A contactor hangs by hooks on a 35 mm hat rail. Something must press on the rail's upper edge, so that solid lips below stay behind the lower edge. Heights are from the device's mid height, widths from its middle.

- Rail's upper edge: at 17.4 mm when mounted, 17.1 to 17.7 mm over the rail's tolerance.
- For mounting and removal, the user presses the device down until the edge stands at 18.5 mm. Hand force: 40 N at most.
- A stop ends the push at 18.9 mm.
- Nest: ceiling at 21.1 mm, side walls at ±18.5 mm, 6.5 mm from front to back.
- Two rests with their tops at 19.9 mm, from ±14 mm outward, can hold a preload.
- Each side wall has a 1.6 mm hole at 20.9 mm height, 2 mm from the rear of the nest.
- It goes in from behind, without tools or further parts.
- Damp cabinet air.
- 1,000,000 a year.

There are at most 4 mm between rail and ceiling, so I use a leaf that spans the width: a bow of 0.5 mm hard stainless strip, stamped and formed. It does not rust in damp air.

The middle of the bow hangs at about 16.7 mm, so even the smallest rail, at 17.1 mm, pushes it up. The arms rise to the ceiling and lie on the two rests. They are formed at 15 degrees, and the program draws the leaf in this free state. The nest presses them to about 14 degrees, so that the rests preload the leaf before a rail touches it. Arms formed at 14 degrees would just touch ceiling and rests, without preload, and give only about 21 N where the lips come free. The extra degree is worth 0.3 mm of travel, or about 4 N.

The strip is 6 mm wide in the middle and tapers to 2.2 mm near the ends, as the bending moment falls. The bends have an inside radius of 2.5 mm, five times the thickness, which hard strip can take.

Each end narrows to a ramped tooth that springs 0.5 mm into the side hole and holds the leaf.

I estimate 25 N to free the lips and 30 N at the stop. There the stress is 15 N x 15.9 mm / 0.25 mm³ = 950 MPa. That is hard work even for this steel, so force and set are to be tested.

CAD program (build123d, mm):

```python
"""Rail spring. A bow that presses on the rail's upper edge and lifts the lower lips behind the rail.

Drawn in its free state, with its arms at 15 degrees; the nest presses them to about 14.
x runs across the width from its middle, y forward from the axis of the side holes, and z up from the underside of the bow,
which would hang 16.5 mm above the device's mid height if the rests didn't lift it.
"""

from math import radians, tan
from build123d import *

CROSS_X = 55
HOOK_Y = 18.5
CEILING_Z = 21.1
LEAF_T = 0.5
LEAF_X = (50.7, 56.7)
LEAF_R = 2.5
LEAF_ANGLE = 15
LEAF_Z = 16.5  # free, with the ends at the ceiling
LEAF_FLAT = 1.5
LEAF_SHOULDER = HOOK_Y - 0.6
LEAF_END = HOOK_Y + 0.5
LEAF_RISE = CEILING_Z - LEAF_Z - LEAF_T


def profile(*corners):
    """A face through corners (u, v), rounded where one is given as (u, v, radius)."""
    with BuildSketch() as outline:
        Polygon(*[c[:2] for c in corners], align=None)
        for u, v, radius in (c for c in corners if len(c) == 3):
            fillet(outline.vertices().sort_by_distance((u, v, 0))[0], radius)
    return outline.sketch


def leaf_end():
    """One arm of the rail spring in plan, from the cross hole's axis: it tapers to a ramped tooth that springs into that hole."""
    rear, front = CROSS_X - LEAF_X[1], CROSS_X - LEAF_X[0]
    return [(LEAF_FLAT / 2, rear), (LEAF_SHOULDER, -0.5), (LEAF_END, -0.5), (LEAF_END, -0.1), (LEAF_SHOULDER, 1.3), (LEAF_SHOULDER, 1.7),
            (LEAF_FLAT / 2, front)]


run, shift = LEAF_RISE / tan(radians(LEAF_ANGLE)), LEAF_T * tan(radians(LEAF_ANGLE / 2))
half = [(LEAF_FLAT, 0, LEAF_R + LEAF_T), (LEAF_FLAT + run, LEAF_RISE, LEAF_R), (LEAF_END, LEAF_RISE), (LEAF_END, LEAF_RISE + LEAF_T),
        (LEAF_FLAT + run - shift, LEAF_RISE + LEAF_T, LEAF_R + LEAF_T), (LEAF_FLAT - shift, LEAF_T, LEAF_R)]
with BuildPart() as leaf:
    with BuildSketch(Plane.XZ):
        add(profile(*half, *[(-u, *rest) for u, *rest in reversed(half)]))
    extrude(amount=LEAF_X[1] - LEAF_X[0], both=True)
    with BuildSketch():
        add(profile(*leaf_end(), *[(-u, v) for u, v in reversed(leaf_end())]))
    extrude(amount=LEAF_RISE + LEAF_T, mode=Mode.INTERSECT)

result = leaf.part
```
